One half of a cylinder's through-rod; 10,000 a year. Zero is its shoulder against the piston's web; measure toward the tip, at 139.5 mm.

- Piston: a 20 mm pilot bore covers the first 18.75 mm. Seal it there with a 17 x 1.5 mm O-ring.
- Other half: its stud enters from the shoulder side. A 12.98 mm register reaches to 7 mm, and an M12 x 1.25 thread runs from 10 to 25 mm. It is tightened to 30 N m, which clamps with 12.5 kN.
- Cap: a 20 mm bronze bush, and a rubber-like seal whose lips must always run on a smooth round surface. With the rod fully drawn in, the outermost lip is at 98.05 mm.
- Tip: M16 x 1.5 on an end 32 mm long, with a nut that stops against a shoulder. A 17 mm spanner must hold the rod.

Working force is 1650 N either way, at up to 800 mm/s.

Bush and seal need a hard, smooth, round surface, so the rod is C45, turned, ground to 19.93 mm and hard chromed to a running fit.

The piston end has a 13 mm register bore, 8 mm deep, which centres the halves; behind it M12 x 1.25 is tapped to 28 mm, deeper than the stud reaches. The O-ring's groove at 4 mm is 17.6 mm at its root. With the register bore inside, this is the thinnest section, 111 mm²: 12,500 / 111 = 113 MPa from the clamp, safe for C45.

The M16 end starts at 107.5 mm with a 3 mm long relief of 13.8 mm diameter, where 1650 N gives 11 MPa. The 20 mm rod leaves a shoulder for the nut.

Four flats, 17 mm across, are only 6.5 mm long and run out in 30 degree ramps. These end at about 98.5 mm, 0.4 mm outside the lip, and at assembly they lift the lips onto the round. The tip has a centre hole.

The part in OpenSCAD (millimetres):

```openscad
// Socket rod.

$fn = 96;

STROKE = 50;
LEAD_IN = 0.5;
CORD_GROOVE_W = 2;
CORD_GROOVE_DEPTH = 1.2;
ROD_D = 20;
TIP_TO_TIP = 207 + 2 * STROKE;
ROD_GROUND_D = ROD_D - 0.07;  // f7 once chromed
END_D = 16;
END_L = 32;
END_CHAMFER = 1.1;
END_RELIEF_D = 13.8;
RELIEF_L = 3;
SHOULDER_LEAD = 0.7;
SHOULDER_LEAD_L = 2;
FLATS_AF = 17;
FLATS_L = 6.5;
FLATS_RAMP = 30;
FLATS = 4;
CENTRE_D = 5.3;  // DIN 332 A2.5
CENTRE_PILOT_D = 2.5;
CENTRE_DEPTH = 5;
ROD_RING_Z = 4;
STUD_D = 12;
REGISTER_D = 13;
REGISTER_L = 7;
SOCKET_DRILL = 10.8;
SOCKET_DEPTH = 31;
SOCKET_THREAD_L = 28;
WEB_L = 28;
ROD_L = (TIP_TO_TIP - WEB_L) / 2;
SHOULDER_Z = ROD_L - END_L;
REGISTER_DEPTH = REGISTER_L + 1;
eps = 0.01;

// The half section of a plain ring or groove whose middle is at z.
module band(inner_d, outer_d, z, width) {
    translate([inner_d / 2, z - width / 2])
        square([(outer_d - inner_d) / 2, width]);
}

// The half section of a rod half, from its tip to its shoulder in the piston.
module rod_outline() {
    polygon([
        [0, ROD_L],
        [END_D / 2 - END_CHAMFER, ROD_L],
        [END_D / 2, ROD_L - END_CHAMFER],
        [END_D / 2, SHOULDER_Z],
        [ROD_GROUND_D / 2 - SHOULDER_LEAD, SHOULDER_Z],
        [ROD_GROUND_D / 2, SHOULDER_Z - SHOULDER_LEAD_L],
        [ROD_GROUND_D / 2, LEAD_IN],
        [ROD_GROUND_D / 2 - LEAD_IN, 0],
        [0, 0]
    ]);
}

// What one flat takes off the rod; it runs out in a ramp, which lifts the seal's lips onto the round.
module spanner_flat() {
    flat = FLATS_AF / 2;
    end = SHOULDER_Z - FLATS_L;
    rotate([90, 0, 0])
        linear_extrude(FLATS_AF, center = true)
            polygon([
                [flat, SHOULDER_Z + eps],
                [flat, end],
                [ROD_D / 2, end - (ROD_D / 2 - flat) / tan(FLATS_RAMP)],
                [ROD_D / 2, SHOULDER_Z + eps]
            ]);
}

// A countersunk hole, down from z = 0.
module countersunk_hole(d, sink_d, depth, angle) {
    slope = tan(angle / 2);
    rotate_extrude()
        polygon([
            [0, eps],
            [0, -depth],
            [d / 2, -depth],
            [d / 2, -(sink_d - d) / 2 / slope],
            [sink_d / 2 + eps * slope, eps]
        ]);
}

// What both halves share: threaded end, relief, spanner flats, centre hole and O-ring groove.
module rod_half() {
    difference() {
        rotate_extrude()
            difference() {
                rod_outline();
                band(END_RELIEF_D, ROD_D, SHOULDER_Z + RELIEF_L / 2, RELIEF_L);
                band(ROD_D - 2 * CORD_GROOVE_DEPTH, ROD_D, ROD_RING_Z, CORD_GROOVE_W);
            }
        for (i = [0 : FLATS - 1])
            rotate([0, 0, i * 360 / FLATS])
                spanner_flat();
        translate([0, 0, ROD_L])
            countersunk_hole(CENTRE_PILOT_D, CENTRE_D, CENTRE_DEPTH, 60);
    }
}

difference() {
    rod_half();
    mirror([0, 0, 1])
        countersunk_hole(REGISTER_D, REGISTER_D + 2 * LEAD_IN, REGISTER_DEPTH, 90);
    translate([0, 0, -eps])
        cylinder(d = STUD_D, h = SOCKET_THREAD_L + eps);
    translate([0, 0, -eps])
        cylinder(d = SOCKET_DRILL, h = SOCKET_DEPTH + eps);
}
```
